A ceramic valve cartridge is held down in the top of a mixer's body by this part. Datum: the cartridge's shoulder, level with the body's top.

- Cartridge: 25 mm diameter below the datum; collar of 20 mm up to +7 mm. The part presses on the shoulder between them.
- Body: stainless, with an M30 × 1 female thread 6.5 mm deep.
- A trim cover screws on above. It has an M30 × 1 thread up to +4.7 mm and a 29 mm clear bore up to +7.2 mm, and the part must fit inside it.
- A stock O-ring, 19.5 × 1.5 mm, keeps splashes out round the collar.
- Water reaches 35 bar in test at two inlets under the cartridge, each inside a face seal 7.3 mm across.
- It is tightened with a socket to 8 N m and must come out again for service.
- Make 20,000 a year.

One M30 × 1 thread serves both neighbours: its lower part screws into the body and the upper 3.3 mm takes the cover. I choose brass because it does not gall in a stainless thread and can be undone after years.

The skirt reaches 6 mm down round the cartridge, with a 25.3 mm bore. At the datum the bore narrows to 20.3 mm, and this step presses on the shoulder. At 8 N m it gives about 1.3 kN (8 / (0.2 × 0.03)), against 0.3 kN from 35 bar inside the two inlet seals (3.5 × 2 × 42 mm²).

The hexagon is 24 mm across flats and 3.5 mm high. Its 27.7 mm corners lie inside the thread's root, so the cover passes over them.

A groove of 22.4 mm in the bore holds the O-ring and squeezes it by 20% on the collar. Thread and bearing face are turned in one chucking; the hexagon is milled.

The model, in FreeCAD:

```python
"""Cartridge nut."""

import math

import FreeCAD as App
import Part
from FreeCAD import Vector

POCKET_D = 25.3
NUT_M, NUT_SKIRT, NUT_TOP, NUT_BORE, NUT_LEAD = 30, 6, 6.8, 20.3, 0.6
NUT_AF, HEX_H = 24, 3.5  # the hexagon stands above the thread and inside its root
NUT_GROOVE, NUT_GROOVE_D = 2, 22.4  # groove in the bore for the O-ring round the collar
GROOVE_W = 2

nut = Part.makeCylinder(NUT_M / 2, NUT_SKIRT + NUT_TOP - HEX_H, Vector(0, 0, -NUT_SKIRT))
rims = [e for e in nut.Edges if isinstance(e.Curve, Part.Circle)]
nut = nut.makeChamfer(NUT_LEAD, rims)

hex_r = NUT_AF / math.cos(math.pi / 6) / 2
corners = [
    Vector(
        hex_r * math.cos(i * math.pi / 3),
        hex_r * math.sin(i * math.pi / 3),
        NUT_TOP - HEX_H,
    )
    for i in range(6)
]
hexagon = Part.Face(Part.makePolygon(corners + corners[:1])).extrude(Vector(0, 0, HEX_H))
bore = Part.makeCylinder(NUT_BORE / 2, NUT_SKIRT + NUT_TOP, Vector(0, 0, -NUT_SKIRT))
nut = nut.fuse(hexagon).cut(bore)

pocket = Part.makeCylinder(POCKET_D / 2, NUT_SKIRT, Vector(0, 0, -NUT_SKIRT))
groove = Part.makeCylinder(
    NUT_GROOVE_D / 2, GROOVE_W, Vector(0, 0, NUT_GROOVE - GROOVE_W / 2)
)

result = nut.cut(pocket).cut(groove).removeSplitter()
Part.show(result)
```
